- Guides the float of a low-oil switch and houses the reed contact that the float's magnet closes.
- Datum: lower end of a brass stem, 8 mm outside with a 5 mm bore, from which the guide hangs. The joint must be oil-tight.
- Reed: 2.9 mm across with its 2.5 kV insulating sleeve, lying from 18 to 34 mm below the datum. It comes down through the stem with its wires and is set in resin.
- Float: 17.5 mm high with a 7 mm bore. It slides 15.5 mm down from the datum and must not stick in oil of 1,000 cSt.
- Clip: carries the float at its lowest point. It is 1.5 mm thick, pushed on from the side, with a 4.52 mm hole.
- Cap: closes the lower end with a spigot 3.24 mm in diameter and 3 mm long.
- The contact may carry 230 V.
- −5 to 40 °C, always in oil or oil mist.
- 1,500 a year.

The magnet has to act through the guide's wall. Steel would shield the reed, so the guide is brass, which also solders to the stem.

It is turned from 5.5 mm hexagon bar. The corners measure 6.35 mm, so the float has about 0.3 mm a side there and touches only narrow edges. The flats leave 0.75 mm for thick oil to pass.

The hexagon part is 37.5 mm long: 33 for float and travel, 1.5 for the clip and 3 beside the cap's spigot. The clip's groove is 4.6 mm in diameter and 1.7 wide, which gives the clip 0.2 mm of play and leaves 0.65 mm of wall.

A 3.3 mm bore runs right through, with 0.2 mm round the reed for resin. The reed may lie against the brass, so its sleeve, not this resin, insulates the 230 V there. The bore's upper edge is chamfered, so that the reed finds its way in from the stem. The upper spigot, 4.94 mm in diameter and 8 mm long, leaves a 0.03 mm solder gap in the stem.

CAD program (FreeCAD, mm):

```python
"""Float guide."""

import math

import FreeCAD as App
import Part
from FreeCAD import Vector

FINE_EDGE = 0.3
GLUE_GAP = 0.06
STEM_D = 8
GUIDE_AF, GUIDE_L, GUIDE_COLLAR, GUIDE_ROUND = 5.5, 37.5, 3, 5.8
FLOAT_H = 17.5
FLOAT_RISE, FLOAT_FALL = 6.5, 9
CLIP_T = 1.5
CLIP_GROOVE = 4.6
CLIP_PLAY = 0.2
GUIDE_SPIGOT = 8
STEM_BORE = 5
REED_BORE = 3.3
CLIP_Z = -FLOAT_RISE - FLOAT_H - FLOAT_FALL


def hexagon(flats):
    radius = flats / 2 / math.cos(math.pi / 6)
    corners = [
        Vector(radius * math.cos(i * math.pi / 3), radius * math.sin(i * math.pi / 3), 0)
        for i in range(6)
    ]
    return Part.Face(Part.makePolygon(corners + corners[:1]))


def make_ring(outside, inside, length, z):
    base = Vector(0, 0, z)
    ring = Part.makeCylinder(outside / 2, length, base)
    return ring.cut(Part.makeCylinder(inside / 2, length, base))


def top_edges(shape):
    return [e for e in shape.Edges if abs(e.CenterOfMass.z - GUIDE_SPIGOT) < 1e-4]


guide = hexagon(GUIDE_AF).extrude(Vector(0, 0, -GUIDE_L))
for z in (-GUIDE_COLLAR, -GUIDE_L):  # the corners are turned down at both ends
    guide = guide.cut(make_ring(STEM_D, GUIDE_ROUND, GUIDE_COLLAR, z))
guide = guide.cut(make_ring(STEM_D, CLIP_GROOVE, CLIP_T + CLIP_PLAY, CLIP_Z - CLIP_T))
guide = guide.fuse(Part.makeCylinder((STEM_BORE - GLUE_GAP) / 2, GUIDE_SPIGOT)).removeSplitter()
guide = guide.makeChamfer(FINE_EDGE, top_edges(guide))
guide = guide.cut(
    Part.makeCylinder(REED_BORE / 2, GUIDE_L + GUIDE_SPIGOT + 2, Vector(0, 0, -GUIDE_L - 1))
)
bore_edge = [e for e in top_edges(guide) if abs(e.Curve.Radius - REED_BORE / 2) < 1e-4]
guide = guide.makeChamfer(FINE_EDGE, bore_edge)  # lead-in for the reed

result = guide
Part.show(result)
```
